Fitters steady themselves on an upright round rail, 16 mm in diameter, beside a truck's lifting mast. Three of these blocks hold it.

Datum: the flat steel mounting face, with distances measured outward from it and forward or back from the rail's axis.

- The upper two mounting surfaces are 45 mm high, with lower edges 1,123 and 1,276 mm above the floor. The lowest is a taller plate; its block starts at 520 mm.
- A moving carriage passes all three. Its nearest corner runs vertically, 55 mm out from the face and 78 mm behind the rail's axis.
- A hand on the rail needs 100 mm to that corner, as in ISO 13854.
- Nothing may stand more than 200 mm out.
- Assume a 500 N pull in any direction, taken by one block.
- The rail is threaded through from above and welded.
- Yearly need: 900.

The hand gap sets the reach. With the rail's axis 130 mm out, it is 75 mm outward and 78 mm forward of the moving corner, or 108 mm away. Less the rail's 8 mm radius, 100 mm remains.

A sawn length of S235 flat bar, 25 × 45 mm, does the job with one drilled hole. The 45 mm matches the upper two mounting surfaces. At 500 N sideways the root sees 500 × 130 / 4,690 mm³ = 14 MPa, so stiffness and welding room decide the section, not strength.

The hole is 16.5 mm, which lets the long rail pass through three blocks that are not perfectly in line. 12.5 mm of bar remains beyond its centre.

At the blocks themselves the carriage passes at only about 65 mm. The hand gap holds along the rail between them, not there.

The model, in build123d:

```python
"""Grab block. The origin is on the rail's axis, level with the block's underside.
The mounting face lies at y = 130, so outward is -y; +x points back, toward the carriage's corner."""

from build123d import *

BRACE_H = 45
GRAB_D = 16
GRAB_BLOCK = 25
GRAB_REACH = 130  # leaves a hand's 100 of ISO 13854 between the rail and the passing carriage's corner
CUT = Mode.SUBTRACT
ON = (Align.CENTER, Align.CENTER, Align.MIN)
Z = Vector(0, 0, 1)


def outline(*corners):
    """A sketch through corners (x, y) or (x, y, radius)."""
    with BuildSketch() as sketch:
        Polygon(*[corner[:2] for corner in corners], align=None)
        for x, y, *radius in corners:
            if radius and radius[0]:
                fillet(sketch.vertices().sort_by_distance((x, y, 0))[0], radius[0])
    return sketch.sketch


def block(x0, x1, y0, y1, z0, z1, radius=0, mode=Mode.ADD):
    """A pad or pocket between two corners, its upright edges rounded."""
    sketch = outline((x0, y0, radius), (x1, y0, radius), (x1, y1, radius), (x0, y1, radius))
    extrude(Plane.XY.offset(z0) * sketch, z1 - z0, dir=Z, mode=mode)


def holes(d, spots, z0=-30, z1=60):
    """Holes along z."""
    with Locations(*[(x, y, z0) for x, y in spots]):
        Cylinder(d / 2, z1 - z0, align=ON, mode=CUT)


with BuildPart() as piece:
    block(-GRAB_BLOCK / 2, GRAB_BLOCK / 2, -GRAB_BLOCK / 2, GRAB_REACH, 0, BRACE_H)
    holes(GRAB_D + 0.5, [(0, 0)])

result = piece.part
```
